A keyed pinion is held on a 19 mm motor shaft by one M6 × 30 cap screw in the shaft's end, and this piece passes the screw's pull to the pinion. The pinion's front has a recess 28 mm in diameter and 15 mm deep; from its floor the 19 mm bore goes on, and the shaft ends 12 mm below that floor. The screw pulls with about 10 kN, and its 10 mm head, 6 mm high, must stay inside the recess. It runs in gear grease at up to 5,000 rpm. 300 are wanted each year.

The screw pulls in the middle while the pinion supports only the rim, so this is a small plate in bending. With the head's force at about 4.2 mm radius and the support at 11 mm, the moment is 10,000/π × 6.8 ≈ 21,600 N mm. Across a 26 mm disc, 6 mm thick with a 6.6 mm hole, that gives about 190 MPa. C45 carries it; at 3 mm the stress would be four times as high and the disc would dish.

The 26 mm diameter drops into the 28 mm recess and overlaps the 19 mm bore by 3.5 mm all round. The head ends 3 mm below the pinion's front, and the screw still has 12 mm of thread in the shaft. It is a plain ring, turned and parted from bar, with 0.5 mm chamfers.

The model, in FreeCAD:

```python
"""J4 pinion washer."""

import FreeCAD as App
import Part
from FreeCAD import Vector

outside = 26
inside = 6.6
end = 6
edge = 0.5

# The section as (radius, z), with its corners chamfered
section = [
    (outside / 2 - edge, 0),
    (outside / 2, edge),
    (outside / 2, end - edge),
    (outside / 2 - edge, end),
    (inside / 2 + edge, end),
    (inside / 2, end - edge),
    (inside / 2, edge),
    (inside / 2 + edge, 0),
]
points = [Vector(r, 0, z) for r, z in section]
face = Part.Face(Part.makePolygon(points + points[:1]))

result = face.revolve(Vector(0, 0, 0), Vector(0, 0, 1), 360)
Part.show(result)
```
